Round a heater of 148.7 mm outer radius, at about 235 °C, goes the insulation that keeps a steel housing of 168.5 mm inner radius below 120 °C in air at 35 °C. Heights are from the tank's underside: it stands on a board at 31.5 mm, and a soft seal closes the space above from 295 mm. It is slid in from the open base when the leads already run from the heater to an outlet at 75 mm. At that angle a locknut, 25.4 mm across corners, two sensors, reaching up to 17 mm from the outlet's centre line, an earth lug on the housing, up to a height of 48 mm, and a strip of fibre paper, 3 mm thick on the heater and reaching 18.5 mm from that line, stand in its way. It carries no load. The tank is built 100 times a year.

There are 19.8 mm between heater and housing, and the piece has to slide in without scraping either. A rigid tube of vacuum-formed ceramic fibre, 300 mm bore and 17 mm thick, leaves 1.3 mm inside and 1.5 mm outside. At 0.08 W/mK and with the housing at 112 °C it passes 0.08 × 123 / 0.017 = 580 W/m². Bare stainless steel gives off about 7.5 W/m²K, so it carries that away at 77 °C above the air, which is those 112 °C. That is 8 °C under the limit; the air gaps, left out here, help a little. A soft blanket would be hard to push past the leads.

A slot 40 mm wide clears the locknut, the lug and the sensors, and the paper by 1.5 mm a side. It runs the full length, because the tube has to pass over them on its way in. The housing behind the slot will be warmer than elsewhere, perhaps above 120 °C, and needs measuring.

The tube is sawn to 261.5 mm, which leaves 2 mm under the seal, and the slot is routed dry, under extraction.

The part in CadQuery (millimetres):

```python
"""Side wrap. A rigid, vacuum-formed fibre tube. It slides in from the base, its slot passing leads, locknut and sensors."""

import cadquery as cq

CAN_R = 170
FLOOR_Z = 35.5
JACKET_T = 4
BOARD_TOP = FLOOR_Z - JACKET_T
CHASE_W = 40
WRAP_IN = 150
WRAP_T = 17
WRAP_TOP = 293

wrap = (
    cq.Workplane("XY", origin=(0, 0, BOARD_TOP))
    .circle(WRAP_IN + WRAP_T)
    .circle(WRAP_IN)
    .extrude(WRAP_TOP - BOARD_TOP)
)
slot = cq.Workplane("XY", origin=(0, 0, BOARD_TOP)).box(
    CAN_R, CHASE_W, WRAP_TOP - BOARD_TOP, centered=(False, True, False)
)

result = wrap.cut(slot)
```
